Ten small uprights hold a guard wire round each turning shelf of a kitchen carousel, which at two shelves a cabinet comes to 1,000,000 a year. Each stands in a through slot in the 12 mm shelf, 15 mm long along the edge and 10 mm wide, centred 13 mm from the edge, and carries a 5 mm wire centred 14 mm from the edge and 60 mm above the shelf. Goods push the wire outward with up to 40 N; a mat begins 20 mm from the edge, and the household fits the uprights by hand, without tools.

A million a year, pushed in by hand, means one moulding that snaps at both ends. Polyamide is tough enough for the snaps.

The wire's seat opens toward the shelf's middle, so goods press the wire into it. Its 4.5 mm mouth holds the 5 mm wire by only 0.25 mm a side, which is a light snap.

Below, the peg is split in three. The stiff middle takes the push: 40 N x 60 mm = 2.4 N·m over about 97 mm³ is 25 MPa. A 2 mm leg at each end carries a barb that catches 0.6 mm under the shelf. Bending in by that much strains the leg about 1.2%, which polyamide stands.

The body tapers from 12 x 16 mm at the foot, which stays off the mat, to 8 x 10.5 mm at the top, as the bending falls. It is cored out from the outer face to keep the walls thin and even. The seat, the core and the barbs need slides in the mould.

CAD program (FreeCAD, mm):

```python
"""Post. The peg's stiff middle takes the rail's side load; a thin leg at each end springs its barb out under the tray."""

import math

import FreeCAD as App
import Part
from FreeCAD import Vector

TRAY_T = 12
WIRE_D, WIRE_IN, WIRE_H = 5, 14, 60
POST_BASE, POST_WAIST, POST_TOP, POST_H = (12, 16), (9.5, 12.5), (8, 10.5), 64
POST_IN = 13
POST_MOUTH = 4.5
POST_WALL = 2.3
PEG, PEG_H, PEG_NOSE, PEG_CORE = (14.7, 9.7), TRAY_T + 0.3, 3.5, (6.2, 3.6)
PEG_LEG, PEG_SLIT, PEG_BARB = 2, 1.8, 0.75
WALL = 3
DRAFT = 0.6


def post_groove():
    """Seat of the wire, open to the inside between two lips: goods push the wire in, and the ring of posts keeps it."""
    lip = POST_MOUTH / 2
    x, y = POST_IN - WIRE_IN, POST_BASE[1]
    seat = Part.makeCylinder(WIRE_D / 2 + 0.05, 2 * y, Vector(x, -y, WIRE_H), Vector(0, 1, 0))
    outline = [(0, lip), (-1.6, lip), (-4, 3), (-4, -3), (-1.6, -lip), (0, -lip), (0, lip)]
    mouth = Part.makePolygon([Vector(x + dx, -y, WIRE_H + dz) for dx, dz in outline])
    return seat.fuse(Part.Face(mouth).extrude(Vector(0, 2 * y, 0)))


def post_hollow():
    edge = [(POST_BASE[1] / 2 - POST_WALL - 0.4, WALL), (POST_WAIST[1] / 2 - POST_WALL, POST_H / 2), (POST_TOP[1] / 2 - POST_WALL, WIRE_H - WIRE_D)]
    outline = edge + [(-y, z) for y, z in reversed(edge)]
    depth = 4 * POST_BASE[0]
    # the post is cored out from its outer face
    x = POST_WALL - POST_WAIST[0] / 2
    floor = Part.makePolygon([Vector(x, y, z) for y, z in outline + outline[:1]])
    opening = floor.makeOffset2D(depth * math.tan(math.radians(DRAFT)), 2).Wires[0]
    opening = opening.translated(Vector(depth, 0, 0))
    return Part.makeLoft([opening, floor], True, True)


def rounded(size, z, r=1):
    x, y = size[0] / 2, size[1] / 2
    m = r * (1 - math.sqrt(0.5))
    edges = [
        Part.LineSegment(Vector(r - x, -y, z), Vector(x - r, -y, z)),
        Part.Arc(Vector(x - r, -y, z), Vector(x - m, m - y, z), Vector(x, r - y, z)),
        Part.LineSegment(Vector(x, r - y, z), Vector(x, y - r, z)),
        Part.Arc(Vector(x, y - r, z), Vector(x - m, y - m, z), Vector(x - r, y, z)),
        Part.LineSegment(Vector(x - r, y, z), Vector(r - x, y, z)),
        Part.Arc(Vector(r - x, y, z), Vector(m - x, y - m, z), Vector(-x, y - r, z)),
        Part.LineSegment(Vector(-x, y - r, z), Vector(-x, r - y, z)),
        Part.Arc(Vector(-x, r - y, z), Vector(m - x, m - y, z), Vector(r - x, -y, z)),
    ]
    return Part.Wire([e.toShape() for e in edges])


def slot(length, width, z):
    r = width / 2
    c = length / 2 - r
    edges = [
        Part.LineSegment(Vector(r, -c, z), Vector(r, c, z)),
        Part.Arc(Vector(r, c, z), Vector(0, c + r, z), Vector(-r, c, z)),
        Part.LineSegment(Vector(-r, c, z), Vector(-r, -c, z)),
        Part.Arc(Vector(-r, -c, z), Vector(0, -c - r, z), Vector(r, -c, z)),
    ]
    return Part.Wire([e.toShape() for e in edges])


sections = [
    rounded(size, z)
    for z, size in ((0, POST_BASE), (POST_H / 2, POST_WAIST), (POST_H, POST_TOP))
]
post = Part.makeLoft(sections, True)

peg = Part.Face(slot(*PEG, 0)).extrude(Vector(0, 0, -PEG_H))

tip = -PEG_H - PEG_NOSE
barbed = PEG[0] + 2 * PEG_BARB
inset = PEG_NOSE * math.tan(math.radians(15))
nose = Part.makeLoft(
    [slot(barbed - 2 * inset, PEG[1] - 2 * inset, tip), slot(barbed, PEG[1], -PEG_H)],
    True,
    True,
)

inset = (PEG_NOSE + PEG_H) * math.tan(math.radians(DRAFT))
core_top = (PEG_CORE[0] - 2 * inset, PEG_CORE[1] - 2 * inset)
slits = [Part.makeLoft([rounded(PEG_CORE, tip), rounded(core_top, 0, 1 - inset)], True, True)]
for side in (-1, 1):
    y = side * (PEG[0] - 2 * PEG_LEG - PEG_SLIT) / 2
    half = PEG_SLIT / 2
    outline = [(y - half, tip), (y + half, tip), (y + half - inset, 0), (y - half + inset, 0), (y - half, tip)]
    profile = Part.makePolygon([Vector(-POST_BASE[0] / 2, py, pz) for py, pz in outline])
    slits.append(Part.Face(profile).extrude(Vector(POST_BASE[0], 0, 0)))

result = post.fuse(peg).fuse(nose)
for tool in slits + [post_hollow(), post_groove()]:
    result = result.cut(tool)
result = result.removeSplitter()
Part.show(result)
```
